Each support leg of a pallet truck ends in a pair of rollers on a rocker, and this piece carries one side of the rocker's pivot beyond the end of the leg. The leg is a solid steel bar 120 wide and 60 high. Measured from its end face and underside, the 22 mm pivot pin lies 115 ahead and 24 up, and an M12 stop screw that limits the rocker lies 200 ahead at the same height.

The two sides of a leg share 12 kN. A fork comes down over everything: it leaves 19 mm beside the last 150 mm of the bar, 2 mm above it, and 280 mm ahead of its end. The rocker and rollers fill the space between the two sides. It runs indoors over concrete joints, and we need 800 a year.

One side takes 6 kN at 115 mm from the bar's end, so this is a short cantilever. A flat plate on the bar's flank does it: 15 mm thick, which leaves 4 of the 19 mm free, and 60 high like the bar. At the bar's end the stress is 6,000 × 115 / (15 × 60² / 6) = 77 MPa, easy for S355.

The plate is 390 long. Of that, 140 laps the bar, and it ends 135 beyond the pivot, past the stop. Its long edges lie flush with the bar's, which leaves no ledge for a fillet, and a bead on top would eat into the 2 mm under the fork. So 6 mm fillets run up the plate's back end and up the bar's end face, each 60 long and 140 apart. The front one takes the most, 6,000 × (115 + 140) / 140 = 10,900 N, which is 10,900 / (60 × 4.2) = 43 MPa on its throat, easy as well. The pin's hole presses on the plate with only 6,000 / (22 × 15) = 18 MPa, so it needs no boss or bush. The stop's hole is tapped M12 straight into the plate. With a plain rectangle and two holes there is no left or right hand, and one laser-cut and drilled piece serves all four places.

CAD program (build123d, mm):

```python
"""Leg cheek. x runs forward, y up and z through the thickness; the bar's end face is at x = 540 and its underside at y = 22."""

import math
from build123d import *

def rect(u0, u1, v0, v1, r=0):
    return [(u0, v0, r), (u1, v0, r), (u1, v1, r), (u0, v1, r)]


LEG_H = 60
LEG_Z = 22
LEG_TOP = LEG_Z + LEG_H
AXLE_X = 655
PIVOT_Z = 46
PIVOT_D = 22
CHEEK_T = 15
ROCKER_STOP = (AXLE_X + 85, PIVOT_Z)
CUT = Mode.SUBTRACT


def outline(points, grow=0.0):
    """A face from corners (u, v) or (u, v, radius); grow offsets it outward."""
    corners = [Vector(p[0], p[1]) for p in points]
    around = list(zip(corners[-1:] + corners[:-1], corners, corners[1:] + corners[:1]))
    hand = math.copysign(1, sum(a.X * b.Y - b.X * a.Y for a, b, _ in around))
    bends = []
    for (a, b, c), p in zip(around, points):
        into, away = (b - a).normalized(), (c - b).normalized()
        turn = math.atan2(into.cross(away).Z, into.dot(away))
        b += Vector(into.Y + away.Y, -into.X - away.X) * (hand * grow / (1 + into.dot(away)))
        radius = max(p[2] + grow * hand * math.copysign(1, turn), 0) if len(p) > 2 and p[2] else 0
        reach = radius * math.tan(abs(turn) / 2)
        crown = b + (away - into).normalized() * radius * (1 / math.cos(turn / 2) - 1) if radius else None
        bends.append((b - into * reach, crown, b + away * reach))
    edges = []
    for (start, crown, end), following in zip(bends, bends[1:] + bends[:1]):
        if crown is not None:
            edges.append(Edge.make_three_point_arc(start, crown, end))
        if (following[0] - end).length > 1e-6:
            edges.append(Edge.make_line(end, following[0]))
    return Face(Wire(edges))


def slab(points, start, end, plane=Plane.XY, mode=Mode.ADD, grow=0.0):
    """Extrudes an outline between two depths."""
    return extrude(plane.offset(start) * outline(points, grow), end - start, dir=plane.z_dir, mode=mode)


def rounds(points, d, start, end, plane=Plane.XY, mode=Mode.ADD):
    """Round bosses at the points, between two depths."""
    extrude([plane.offset(start) * (Pos(*p) * Face(Wire.make_circle(d / 2))) for p in points], end - start, dir=plane.z_dir, mode=mode)


def holes(points, d, start=-1, end=60, plane=Plane.XY):
    rounds(points, d, start, end, plane, CUT)


def plate(points, t, *drillings):
    """The first features of a flat plate: its outline, then (points, diameter) for each group of through holes."""
    slab(points, 0, t)
    for at, d in drillings:
        holes(at, d, -1, t + 1)


with BuildPart() as part:
    plate(rect(400, 790, LEG_Z, LEG_TOP), CHEEK_T, ([(AXLE_X, PIVOT_Z)], PIVOT_D), ([ROCKER_STOP], 12))

result = part.part
```
